The fibre lining of a muffle furnace is held in a casing, which needs a wall at its left and right: 800 a year. In mm: x from centre, y back from the cabinet's front, z above the deck.

- Lining: 330 wide, with 0.5 of play each side
- Casing floor: its rims stand against this part at x 165.5, z 3 to 20
- Casing roof: top face at z 332, joined from above
- Mouth frame: wraps the outside at the front, screws at y 34, z 66 and 310
- Casing back: closes the rear at y 410
- Deck: screws at x 177.5, y 87.5 and 347.5; air slots start at x 190
- Each side carries half of 25 kg
- It reaches 160 °C. The cabinet's cover stands 41 away, with moving air between, and may reach only 65 °C

Left and right casing walls do the same job, so I make them one part. Its outline and holes are symmetrical about y = 217.5 mm, and turned round it fits the other side. The price is two spare holes at the rear of each.

It is 1.5 mm galvanised sheet, laser-cut and bent, and left unpainted. Bright zinc radiates much less than paint, which helps keep the cover cool, and it stands 160 °C.

The top turns in by 20 mm and lies on the roof, so the two can be spot-welded. The lower part of the wall is flat, for welding to the floor's rims.

At the bottom a foot 300 mm long turns outwards, where its screws can be reached beside the casing. It ends at x = 187 mm, short of the air slots. If its screws had to carry the 125 N at 11 mm from the wall, it would see 125 x 11 / 112 mm³ = 12 MPa.

The part in CadQuery (millimetres):

```python
"""Casing side, the right one. Here z counts from the bench: the deck's top, the brief's z = 0, is at DECK = 170."""

import cadquery as cq

BOTH = (-1, 1)

T, R = 1.5, 1.5  # thickness, inner bend radius
BEND = T + R
CLEAR, PILOT = 4, 2.8  # holes for tapping screws of 3.5
DECK = 170
AXIS_Z = 345
FRAME_Y = 22
END_Y = 320
LINING_X, LINING_Z, LINING_PLAY = 165, 155, 0.5  # half sizes
CASE_X, ROOF_Z = LINING_X + LINING_PLAY, LINING_Z + LINING_PLAY  # inside the casing
HEARTH_T = 40
REAR_T = 50
HOT_Y = END_Y + HEARTH_T
CASE_Y = HOT_Y + REAR_T
CASE_LIP = 20
CASE_FOOT = (300, 20)
CASE_MID = (FRAME_Y + BEND + CASE_Y) / 2
CASING_SCREWS = [(CASE_X + 12, CASE_MID + t * 130) for t in BOTH]
MOUTH_SCREWS = [(y, z) for y in (FRAME_Y + 12, 2 * CASE_MID - FRAME_Y - 12) for z in (236, 480)]

x, top = CASE_X + T, AXIS_Z + ROOF_Z + 2 * T
section = cq.Workplane("XZ", origin=(0, CASE_MID, 0))

# wall with the lip that lies on the roof
wall = (
    section.moveTo(x, DECK + BEND)
    .lineTo(x, top - BEND)
    .tangentArcPoint((x - BEND, top), relative=False)
    .lineTo(x - CASE_LIP, top)
    .lineTo(x - CASE_LIP, top - T)
    .lineTo(x - BEND, top - T)
    .tangentArcPoint((x - T, top - BEND), relative=False)
    .lineTo(x - T, DECK + BEND)
    .close()
    .extrude((CASE_Y - FRAME_Y - BEND) / 2, both=True)
)

# foot on the deck, running up into the wall
toe = CASE_X + BEND + CASE_FOOT[1] - R
foot = (
    section.moveTo(toe, DECK)
    .lineTo(CASE_X + BEND, DECK)
    .tangentArcPoint((CASE_X, DECK + BEND), relative=False)
    .lineTo(CASE_X, DECK + 2 * BEND)
    .lineTo(x, DECK + 2 * BEND)
    .lineTo(x, DECK + BEND)
    .tangentArcPoint((CASE_X + BEND, DECK + T), relative=False)
    .lineTo(toe, DECK + T)
    .close()
    .extrude(CASE_FOOT[0] / 2, both=True)
)

casing_holes = (
    cq.Workplane("XY", origin=(0, 0, DECK + T))
    .pushPoints(CASING_SCREWS)
    .circle(CLEAR / 2)
    .extrude(-12)
)
mouth_holes = (
    cq.Workplane("YZ", origin=(CASE_X + 2 * T, 0, 0))
    .pushPoints(MOUTH_SCREWS)
    .circle(PILOT / 2)
    .extrude(-12)
)

result = wall.union(foot).cut(casing_holes).cut(mouth_holes)
```
